Last gear and output shaft of a robot servo, 9.2 N m at stall, 2.5 N m lasting. Datum: shaft axis, z from the servo's rear face; mm.
- Bearings 8 × 16 × 5 from z 20 and z 41.5. The upper one lifts off by hand with the cover.
- Driven by a pinion: 12 teeth, module 0.6, 20 degrees, shift +0.3, z 25.2–34.8, axis 14.1 away. On that axis an 18.7 wheel turns at z 34.8–39.3.
- Case floor at z 25.
- Drives an aluminium disc at z 50.5–55 through 18 spline teeth, module 0.4, 25 degrees, outside 7.8. An M3 screw holds it, reaching down to z 50.5.
- Turns a potentiometer without play: split plastic shaft, Ø4 with flats 3 apart, up to z 22.8.
- Greased, indoors; 20,000 a year.

Wheel and shaft are one piece of 420 stainless, hardened, so no joint between them has to carry 9.2 N m. It is turned and hobbed, then ground after hardening.

The centre distance gives 35 teeth. The face is 9 mm: a stall puts 876 N on the teeth, and half that width would double the root stress. The neck above is 9 mm across because the neighbouring wheel passes only 4.75 mm from the axis.

Journals are 7.99 mm, so the upper bearing slides off by hand. The spline's hob runs out in a rounded groove 6.5 mm across. This is the weakest section: 9,200 N mm / 53 mm³ = 174 MPa in shear, which hardened steel bears easily. The M3 thread stops above the groove's floor; only its tap hole reaches in, and the 53 mm³ allow for it.

At the lower end, a broached socket has flats 2.92 mm apart. It pinches the potentiometer's split shaft and takes up its play.

The model, in CadQuery:

```python
"""Output gear."""

import math
import cadquery as cq

LEAD_IN = 0.3
M3 = 3
M3_TAP = 2.5
SHIFT, PRESSURE_ANGLE = 0.3, 20  # pinions are shifted outward, wheels inward
MODULE = (0.3, 0.3, 0.4, 0.5, 0.6)
WHEEL_TEETH = (39, 53, 43, 36, 35)
WHEEL_FACE = (2, 2, 2.5, 4.5, 9)
WHEEL_Z = (37.5, 42.6, 39.7, 34.8, 25.4)
BACKLASH = (0.03, 0.03, 0.03, 0.015, 0.015)  # off each gear of the stage; least where it shows most at the output
WELL_Z = 25
BEARING = (8, 16, 5, 10.6)
LOWER_BEARING_Z, UPPER_BEARING_Z, END_PLAY = WELL_Z - BEARING[2], 41.5, 0.15
JOURNAL_D = BEARING[0] - 0.01  # g6: the cover lifts off and the gears come out by hand
SHAFT_NECK_D, NECK_FILLET, SHAFT_END_Z, SHAFT_THREAD_L, SHAFT_DRILL_L = 9, 0.5, 55, 5.4, 6.2
SOCKET_D, SOCKET_FLATS, SOCKET_PILOT, SOCKET_L = 4.1, 2.92, 2.9, 3.2  # pinches the potentiometer's split shaft
SOCKET_RELIEF_D, SOCKET_RELIEF_L, SOCKET_DRILL_L = 4.3, 1.3, 8  # the broach's chips break off in the groove
SPLINE_TEETH, SPLINE_MODULE, SPLINE_SHIFT, SPLINE_ANGLE, SPLINE_D = 18, 0.4, 0.4, 25, 7.8
SPLINE_RELIEF_D, SPLINE_RELIEF_R = 6.5, 1  # the hob runs out in a rounded groove at the spline's root
RELIEF_FOOT = UPPER_BEARING_Z + BEARING[2] - LEAD_IN + (JOURNAL_D - SPLINE_RELIEF_D) / 2
DISC_T = 4.5
SPLINE_Z = SHAFT_END_Z - DISC_T


def level(z):
    return cq.Workplane("XY", origin=(0, 0, z))


def tip_d(module, teeth, shift):
    return module * (teeth + 2 + 2 * shift)


def toothed(z, module, teeth, shift, backlash, outside=None, angle=PRESSURE_ANGLE):
    """Involute outline at height z with a tooth on +X, turned down to `outside` if that is given."""
    alpha, pitch_r = math.radians(angle), module * teeth / 2
    base_r, root_r = pitch_r * math.cos(alpha), pitch_r - module * (1.25 - shift)
    tip_r = (outside or tip_d(module, teeth, shift)) / 2
    foot_r = max(base_r, root_r + 0.2 * module)
    mid_r = (foot_r + tip_r) / 2
    thickness = module * (math.pi / 2 + 2 * shift * math.tan(alpha)) - backlash

    def half(r):
        """Half the tooth's angle at radius r."""
        roll = math.acos(base_r / r)
        return thickness / (2 * pitch_r) + math.tan(alpha) - alpha - math.tan(roll) + roll

    def polar(r, a):
        return r * math.cos(a), r * math.sin(a)

    step = 2 * math.pi / teeth
    outline = level(z).moveTo(*polar(foot_r, -half(foot_r)))
    for k in range(teeth):
        a = k * step
        outline = (
            outline
            .threePointArc(polar(mid_r, a - half(mid_r)), polar(tip_r, a - half(tip_r)))
            .threePointArc(polar(tip_r, a), polar(tip_r, a + half(tip_r)))
            .threePointArc(polar(mid_r, a + half(mid_r)), polar(foot_r, a + half(foot_r)))
            .threePointArc(polar(root_r, a + step / 2), polar(foot_r, a + step - half(foot_r)))
        )
    return outline.close()


def wheel_outline(n):
    """Wheel n is driven by pinion n - 1; wheel 5 is the output's."""
    return toothed(WHEEL_Z[n - 1], MODULE[n - 1], WHEEL_TEETH[n - 1], -SHIFT, BACKLASH[n - 1])


def flatted(d, flats):
    return cq.Sketch().circle(d / 2).rect(2 * d, flats, mode="i")


def spline_outline(z):
    return toothed(z, SPLINE_MODULE, SPLINE_TEETH, SPLINE_SHIFT, 0, SPLINE_D, SPLINE_ANGLE)


def spline_relief():
    """The groove's section: rounded at both ends, it rises at 45 degrees to the journal and so leads the bearing on."""
    floor, rim = SPLINE_RELIEF_D / 2, SPLINE_RELIEF_D / 2 + 2 * SPLINE_RELIEF_R
    return (
        cq.Sketch()
        .polygon([
            (floor, RELIEF_FOOT),
            (rim, RELIEF_FOOT - rim + floor),
            (rim, SPLINE_Z),
            (floor, SPLINE_Z),
            (floor, RELIEF_FOOT),
        ])
        .vertices("<X")
        .fillet(SPLINE_RELIEF_R)
    )


journal_top, shoulder, wheel_top = UPPER_BEARING_Z + BEARING[2], UPPER_BEARING_Z - END_PLAY, WHEEL_Z[4] + WHEEL_FACE[4]
gear = (
    level(LOWER_BEARING_Z)
    .circle(JOURNAL_D / 2)
    .extrude(journal_top - LOWER_BEARING_Z)
    .faces("<Z")
    .edges()
    .chamfer(LEAD_IN)
    .union(level(WELL_Z).circle(SHAFT_NECK_D / 2).extrude(shoulder - WELL_Z))
    .union(wheel_outline(5).extrude(WHEEL_FACE[4]))
    .edges(cq.selectors.NearestToPointSelector((0, 0, wheel_top)))
    .fillet(NECK_FILLET)
)

# spline, and the groove under it
gear = (
    gear
    .union(level(journal_top).circle(SPLINE_D / 2).extrude(SPLINE_Z - SPLINE_RELIEF_R - journal_top))
    .union(spline_outline(SPLINE_Z - SPLINE_RELIEF_R).extrude(SPLINE_RELIEF_R + DISC_T))
    .cut(cq.Workplane("XZ").placeSketch(spline_relief()).revolve(360, (0, 0, 0), (0, 1, 0)))
)

# thread of the centre screw, and the potentiometer's socket
gear = (
    gear
    .cut(level(SHAFT_END_Z).circle(M3 / 2).extrude(-SHAFT_THREAD_L))
    .cut(level(SHAFT_END_Z).circle(M3_TAP / 2).extrude(-SHAFT_DRILL_L))
    .cut(level(LOWER_BEARING_Z).placeSketch(flatted(SOCKET_D, SOCKET_FLATS)).extrude(SOCKET_L))
    .cut(level(LOWER_BEARING_Z).circle(SOCKET_PILOT / 2).extrude(SOCKET_DRILL_L))
    .cut(level(LOWER_BEARING_Z + SOCKET_L).circle(SOCKET_RELIEF_D / 2).extrude(SOCKET_RELIEF_L))
)

result = gear
```
